- Drives the hollow input shaft of a strain wave gear that turns a robot's forearm.
- Shaft: 55 mm, shoulder at 0, circlip groove from 26, key 8 × 7 from 2 to 24.
- Mates with a 48-tooth pinion of module 2, whose axis is 105 mm away and whose teeth lie from 12 to 26.
- Runs in an oil bath, in a round room of 124 mm.
- Up to 14 Nm, reversing, with the pinion at 4,200 rpm.
- The works can hob and can grind bores, but has no machine for grinding flanks.
- Make 300 a year.

The centre distance sets the count: 2 × 105 / 2 − 48 = 57 teeth. The tips then measure 118, which leaves 3 all round in the room.

At the pitch line the pair runs at π × 0.096 m × 70 rev/s = 21 m/s. At that speed tooth errors are loud, and a quench after hobbing would distort teeth that nobody here can grind. The load is small: 14 Nm / 0.057 m = 246 N over 14 mm of width. So the gear is 42CrMo4, tempered before cutting. The bore is ground first and the teeth are hobbed last, on that bore.

A hub of 75 fills the 12 mm between shoulder and teeth. It gives the key its full length and leaves 6.7 of steel over the keyway, which is broached right through. The circlip holds the gear at its toothed end.

The part in CadQuery (millimetres):

```python
"""Roll gear. The shaft's shoulder, the brief's 0, lies at z = -77; the teeth lie toward +z from it."""

from math import acos, cos, pi, radians, sin, tan
import cadquery as cq

BACKLASH = 0.06  # comes off each tooth
KEY = (8, 7, 4)  # DIN 6885: width, height, seat
MODULE = 2
WHEEL = 57
START, SHOULDER, END = -77, -65, -51
HUB, BORE = 75, 55
EDGE = 0.5


def half_tooth(module, pitch_r, r, backlash=BACKLASH):
    """Half the angle of a 20 degree involute tooth at radius r."""
    pressure, here = radians(20), acos(min(1, pitch_r * cos(radians(20)) / r))
    return (pi * module / 2 - backlash) / (2 * pitch_r) + (tan(pressure) - pressure) - (tan(here) - here)


def gear_flanks(module, count, tip=1.0):
    """The points of each flank, from root to tip and from tip to root in turn."""
    r = module * count / 2
    radii = [r + module * h for h in (-1.25, -0.6, 0, 0.5, tip)]
    flanks = []
    for k in range(count):
        for side in (-1, 1):
            angles = [(q, 2 * pi * k / count + side * half_tooth(module, r, q)) for q in radii[::-side]]
            flanks.append([(q * cos(a), q * sin(a)) for q, a in angles])
    return flanks


def tooth_gaps(module, count, start, end):
    flanks = gear_flanks(module, count, tip=1.1)
    gaps = cq.Workplane("XY", origin=(0, 0, start)).circle(tip_d(module, count) / 2 + 2)
    gaps = gaps.moveTo(*flanks[0][0]).spline(flanks[0][1:], includeCurrent=True)
    for flank in flanks[1:]:
        gaps = gaps.lineTo(*flank[0]).spline(flank[1:], includeCurrent=True)
    return gaps.close().extrude(end - start)


def tip_d(module, count):
    return module * (count + 2)


tip_r = tip_d(MODULE, WHEEL) / 2

blank = (
    cq.Workplane("XZ")
    .polyline([
        (HUB / 2 - EDGE, START),
        (HUB / 2, START + EDGE),
        (HUB / 2, SHOULDER),
        (tip_r - EDGE, SHOULDER),
        (tip_r, SHOULDER + EDGE),
        (tip_r, END - EDGE),
        (tip_r - EDGE, END),
        (BORE / 2 + EDGE, END),
        (BORE / 2, END - EDGE),
        (BORE / 2, START + EDGE),
        (BORE / 2 + EDGE, START),
    ])
    .close()
    .revolve(360, (0, 0, 0), (0, 1, 0))
)

width, height, depth = KEY
reach = BORE / 2 - depth + height + 0.3
keyway = cq.Workplane("XY", origin=(0, 0, START)).box(reach, width, END - START, centered=(False, True, False))

result = blank.cut(tooth_gaps(MODULE, WHEEL, SHOULDER, END)).cut(keyway)
```
